On a vertical screw axis this part joins the servo motor to the end block, round a coupling. Datum: the end block's face, on the screw's axis.

1. End block: 28 mm bearing bore. The bearings' outer ring, with its shim, lies 13.5 mm down and must be clamped from here. M4 threads at ±18.5, ±12.
2. In that bore turns a 20 mm locknut.
3. Coupling: 32 mm diameter, from 4 to 44 mm up. Its two clamp screws lie 10.7 mm off the axis, 11 and 37 mm up, and must be reached with a key from one side after assembly.
4. Motor: 58 mm square, face 50 mm up, 40 mm pilot 2.5 mm high, M4 x 12 screws on a 63 mm circle through its 6 mm flange.

The screw's thrust, up to 1.8 kN, comes through the bearings. The part travels with the axis. 300 a year.

One piece can centre the motor, house the coupling and clamp the bearings, so I mill it from 6061-T6 square bar in three set-ups.

A spigot 13.5 mm long, 0.04 mm smaller than the 28 mm bore, centres the flange and presses on the shim. Its 23 mm bore clears the locknut and leaves a wall of about 2.5 mm. The thrust can pull on four M4 screws, 455 N each, well under their preload of about 4 kN.

Above the face the body is 49 mm square and 50 mm high, with a 34 mm bore that clears the coupling by 1 mm all round. Only the top 7.5 mm widens to the motor's 58 mm, enough for the M4 threads; the narrower body saves moving weight. The mounting screws' heads sit deep in 7.5 mm holes from the top, so the flange goes on before the motor. Two 6 mm holes in one side line up with the coupling's clamp screws.

CAD program (build123d, mm):

```python
"""Z flange."""

import math
from collections import namedtuple
from functools import cache
from itertools import product as grid
from build123d import *

def columns(kind, **rows):
    """One record for each column of a table of sizes."""
    record = namedtuple(kind, rows)
    return [record(*column) for column in zip(*rows.values())]


Slot = namedtuple("Slot", "opening lip width depth")
Screw = namedtuple("Screw", "d length")
Bearing = namedtuple("Bearing", "code bore outside width")
X, Y, Z = columns(
    "Module",
    name=("X", "Y", "Z"),
    width=(200, 145, 110),
    height=(100, 64, 49),
    length=(1395, 857, 485),
    stroke=(1040, 544, 310),  # from buffer to buffer
    stop_sleeve=(0, 96, 0),  # sets Y's inner buffer forward, so that the nut is stopped before the Z module meets the base
    overtravel=(32, 20, 10),  # from each limit to its buffer, or to the base: a stop from full speed at peak thrust takes 31, 9 and 3
    at=(697.5, 602, 242.5),  # where the carriage's middle stands
    axis=(58, 34, 25),  # height of the ball screw
    # Frame and cover
    strip_y=(65, 44, 33),
    gap=(20, 14, 12),  # between frame and cover
    strip_width=(24, 17, 15),
    lip=(7, 6, 5),  # thickness of the edges that guide the strips
    side_grooves=([(82, 87.5, 3), (44, 47, 2)], [(59, 62, 1.5), (6, 12, 3.5)], [(45, 47, 1.5), (6, 11.5, 2.5)]),  # from, to, depth
    wall=(7, 5, 3.5),
    trough=((43, 22), (31, 8), (24, 3.5)),  # half width and floor under the screw, with flanks at 45 degrees
    channel=((14, 19), (3, 6.5), (2.5, 5.5)),  # floor and roof of the strip's return way
    lobe=((86.5, 87.5), (59.5, 52.5), (44, 38.5)),  # inner corner of the upper screw port
    cover_web=(3.5, 3, 2.5),
    cover_draw=(0.15, 0.1, 0.05),  # milled so much shorter than the frame, so that its screws draw it taut
    cover_port=((37.5, 93.5), (29, 58.5), (22, 44.5)),
    cover_rib=((14, 88), (12, 53), (7, 39)),  # width and underside
    lube_x=(104, 57.5, 49),  # grease holes in the frame, from its middle
    lube_z=(81, 47, 33),
    lube_d=(16, 10, 10),
    # Guides
    rail_size=(25, 20, 15),
    rail=((23, 22), (20, 15.5), (15, 10)),  # width, height
    rail_y=(61.5, 44, 33.5),
    rail_z=(32, 15, 14),
    rail_edge=((4, 3), (5.5, 3), (3, 2)),  # width and height of the reference edge outside each rail
    rail_pitch=(60, 60, 40),
    rail_screw=(Screw(6, 25), Screw(5, 16), Screw(3, 12)),
    rail_sink=(9, 7.5, 4.5),
    runner=((84, 48, 36, 5.5), (69, 42, 28, 6), (59, 32, 16, 4)),  # length, width, top and underside above the rail's foot
    runner_x=(100, 52, 43),
    runner_holes=(35, 32, 25),
    runner_port=(35.5, 29.5, 25),  # top grease port in the end cap, from the middle
    runner_screw=(Screw(6, 16), Screw(5, 10), Screw(3, 8)),
    runner_grip=(9, 3.5, 4),  # deck left under the screw's head
    # Ball screw, with a nut whose flange is after DIN 69051
    screw_d=(32, 20, 16),
    lead=(32, 20, 10),
    nut=((50, 76), (36, 67), (28, 35)),  # body: diameter, length
    nut_flange=((80, 62, 12), (58, 44, 10), (48, 40, 10)),  # diameter, across flats, thickness
    nut_circle=(65, 47, 38),
    nut_screw=(Screw(8, 25), Screw(6, 20), Screw(5, 20)),
    fixed=(Bearing("7204", 20, 47, 14), Bearing("7202", 15, 35, 11), Bearing("7001", 12, 28, 8)),
    floating=(Bearing("6004", 20, 42, 12), Bearing("6002", 15, 32, 9), Bearing("6000", 10, 26, 8)),
    fixed_at=(8, 7, 6),  # shoulder of the fixed pair, from the frame's end
    shim_bore=(39, 29, 23),
    collar=(26, 20, 15),
    locknut=((32, 10), (25, 8), (20, 7)),
    lock_z=(6, 3.5, 3.5),  # the locknut's set screw, from its bearing face
    circlip=((19, 1.2, 2.6), (14.3, 1, 2.2), (9.6, 1, 1.8)),  # DIN 471: groove diameter, thickness, radial width
    journal=(17, 12, 10),  # under the root of the locknut's thread
    buffer_d=(48, 35, 28),  # passes between the heads of the nut's screws
    end_cap=(7, 7, 6.5),
    # Carriage
    carriage=(300, 180, 145),
    deck=((86.5, 86), (66, 51.5), (50.5, 37.5)),  # half width, top
    hump=((28, 90), (22, 56), (17, 43)),  # half width, top
    rib=(16, 11, 10),
    cup=(8, 6, 5),  # drive-in grease nipples
    # Connection plate
    plate=((310, 27), (190, 20), (155, 16)),
    plate_slot=(Slot(10, 5, 20, 12.5), Slot(8, 3, 14, 8), Slot(6, 2.5, 10, 6)),
    plate_slots_y=((20, 60), (20, 55), (18,)),
    plate_screws_x=((30, 120), (20, 62), (15, 43)),
    plate_screw=(Screw(8, 20), Screw(6, 16), Screw(5, 12)),
    plate_grip=(6, 6, 4),
    dowel=((6, 16), (5, 12), (4, 12)),
    dowel_x=(55, 0, 0),
    rings_x=(70, 53, 53),  # centring rings
    duct_z=(11.5, 8.5, 7),  # grease duct above the plate's underside
    grease_x=(0, 41, 29),  # cross duct to one rib of the carriage
    grease_side=(1, -1, -1),
    cross_duct=((83, 7.5), (65, 7), (49, 6)),  # y and z of its mouth
    duct_plug=(Screw(10, 10), Screw(8, 8), Screw(6, 6)),
    # End blocks
    drive_block=(50, 45, 36),
    idle_block=(45, 41, 36),
    block_foot=((11, 30), (0.5, 0.5), (0, 0)),  # underside in the middle and at the sides; Y's stands back, so that only its frame lies on the bracket
    block_screw=(Screw(8, 55), Screw(6, 50), Screw(5, 40)),
    block_screws=((92, 43, 93), (64.5, 7.5, 57.5), (48.5, 7, 43)),  # y, lower z, upper z
    block_dowels=((44, 20.5), (28.5, 5.5), (20, 4)),  # y, z; reamed within 0.02 of the rail seats and reference edge
    block_marks=((), ((57.5, 21), (57.5, 32.5)), ((38.5, 22.5),)),  # y, z of the shallow rings in the drive block's face
    block_seat=(38, 35, 27),  # under the screws' heads
    notches=((84.5, 35, 85.5), (58.5, 13.5, 51.5), (43, 12.5, 37.5)),  # inner corners: y, lower z, upper z
    cover_screw=(Screw(6, 50), Screw(4, 35), Screw(3, 25)),
    cover_seat=(38, 25, 17),
    deflector_r=(20, 15, 12),
    mount=((34, 24), (30.5, 15), (18.5, 12)),  # screws of the drive's housing, from the axis
    mount_screw=(Screw(6, 20), Screw(5, 16), Screw(4, 16)),
    mount_grip=(6.5, 6, 8),
    # Servo motor, in the three flange sizes of one range
    motor=(116, 82, 58),
    motor_body=(177, 201, 119),
    motor_length=(193, 224, 138),
    motor_flange=(14, 11, 6),
    motor_flutes=(155, 131, 77),  # length of the wide flutes and their ribs, up to the seam
    pilot=(95, 50, 40),
    bolt_circle=(130, 95, 63),
    motor_screw=(Screw(8, 40), Screw(6, 30), Screw(4, 12)),
    shaft=((19, 50), (14, 30), (9, 20)),
    motor_bearing=(Bearing("6204", 20, 47, 14), Bearing("6202", 15, 35, 11), Bearing("6000", 10, 26, 8)),
    stack=((40, 110), (32, 132), (22, 52)),  # laminations, from the flange
    rear_wall=(132, 150, 80),
    socket=(23, 17, 17),  # M23 and M17 hybrid sockets
    socket_at=(161, 175, 97),
    torque=((6, 17), (2.8, 11), (0.73, 3.4)),  # N m: rated, peak
    rpm=(2250, 3000, 3000),
)
PITCH = {3: 0.5, 4: 0.7, 5: 0.8, 6: 1, 8: 1.25, 10: 1.5}
CLEAR = {3: 3.4, 4: 4.5, 5: 5.5, 6: 6.6, 8: 9}  # ISO 273, medium
SINK = {3: 6, 4: 7.5, 5: 9.5, 6: 11, 8: 14}
LEAD_IN = 0.5
SLIP = 0.04  # play of a pilot, taken off the spigot
SHIM = 0.5
PILOT_HEIGHT = 2.5
Z_FLANGE, Z_FLANGE_HEIGHT, Z_FLANGE_TOP = 49, 50, 7.5
Z_FLANGE_BORES = (23, 34)
KEY_HOLE = 6
COUPLING, COUPLING_HUB, COUPLING_Z = (32, 40), 14, 4
MOTOR_CORNER = 5
UP = (0, 0, 1)
DOWN = (0, 0, -1)
LEFT = (0, 1, 0)
SIDES = (1, -1)
ON_TOP, HANGING = (Align.CENTER, Align.CENTER, Align.MIN), (Align.CENTER, Align.CENTER, Align.MAX)
Holes = namedtuple("Holes", "label kind d depth way points through", defaults=[False])


def thread_depth(screw, grip):
    return math.ceil(2 * (screw.length - grip + 1.5 * PITCH[screw.d])) / 2


def core_depth(holes):
    """How deep the full diameter of the first drill goes in a blind hole."""
    return holes.depth + (2 * PITCH[holes.d] if holes.kind == "tapped" else 1 if holes.kind == "reamed" else 0)


def core_d(holes):
    return math.ceil(10 * (holes.d - PITCH[holes.d])) / 10 if holes.kind == "tapped" else round(holes.d - 0.2, 1)


def sink(table):
    """Cuts a table of holes into the part being built."""
    for holes in table:
        with Locations(*[Plane(point, z_dir=-Vector(holes.way)) for point in holes.points]):
            Cylinder(holes.d / 2, holes.depth, align=HANGING, mode=Mode.SUBTRACT)
            if holes.kind in ("tapped", "reamed") and not holes.through:
                Cylinder(core_d(holes) / 2, core_depth(holes), align=HANGING, mode=Mode.SUBTRACT)
            if holes.kind == "pointed":
                with Locations((0, 0, -holes.depth)):
                    Cone(0, holes.d / 2, 0.3 * holes.d, align=HANGING, mode=Mode.SUBTRACT)
            if holes.kind == "bored":
                Cone(holes.d / 2 - LEAD_IN, holes.d / 2 + LEAD_IN, 2 * LEAD_IN, mode=Mode.SUBTRACT)


def both(*values):
    return sorted({side * value for value in values for side in SIDES})


def corners(x, y):
    return list(grid(both(x), both(y)))


def on_circle(diameter):
    return corners(*[diameter / math.sqrt(8)] * 2)


def fixed_end(m):
    return m.fixed_at + 2 * m.fixed.width


def z_flange_spigot():
    return Z.fixed.outside - SLIP, Z.drive_block - fixed_end(Z) - SHIM


def key_hole_points():
    """In line with the clamp screws of the coupling's hubs."""
    return [(COUPLING[0] / 3, -Z_FLANGE / 2, COUPLING_Z + z) for z in (COUPLING_HUB / 2, COUPLING[1] - COUPLING_HUB / 2)]


def z_flange_holes():
    top, d, (small, large), spigot = Z_FLANGE_HEIGHT, Z.mount_screw.d, Z_FLANGE_BORES, z_flange_spigot()[1]
    return [
        Holes("locknut room", "flat", small, spigot + COUPLING_Z - 1, UP, [(0, 0, -spigot)], True),
        Holes("coupling room", "flat", large, top - COUPLING_Z + 1, DOWN, [(0, 0, top)]),
        Holes("motor pilot", "bored", Z.pilot, PILOT_HEIGHT + LEAD_IN, DOWN, [(0, 0, top)]),
        Holes("flange screws", "drilled", CLEAR[d], Z.mount_grip, UP, [(x, y, 0) for x, y in corners(*Z.mount)], True),
        Holes("flange screw heads", "flat", SINK[d], top - Z.mount_grip, DOWN, [(x, y, top) for x, y in corners(*Z.mount)]),
        Holes("motor screws", "tapped", Z.motor_screw.d, thread_depth(Z.motor_screw, Z.motor_flange), DOWN, [(x, y, top) for x, y in on_circle(Z.bolt_circle)]),
        Holes("key holes for the coupling", "drilled", KEY_HOLE, Z_FLANGE / 2 - 4, LEFT, key_hole_points()),
    ]


@cache
def make_z_flange():
    spigot, length = z_flange_spigot()
    with BuildPart() as flange:
        Box(Z_FLANGE, Z_FLANGE, Z_FLANGE_HEIGHT, align=ON_TOP)
        with BuildSketch(Plane.XY.offset(Z_FLANGE_HEIGHT)):
            RectangleRounded(Z.motor, Z.motor, MOTOR_CORNER)
        extrude(amount=-Z_FLANGE_TOP)
        Cylinder(spigot / 2, length, align=HANGING)  # centres the flange and clamps the fixed bearings
        chamfer(flange.edges().sort_by(Axis.Z)[0], LEAD_IN)
        sink(z_flange_holes())
    return flange.part


result = make_z_flange()
```
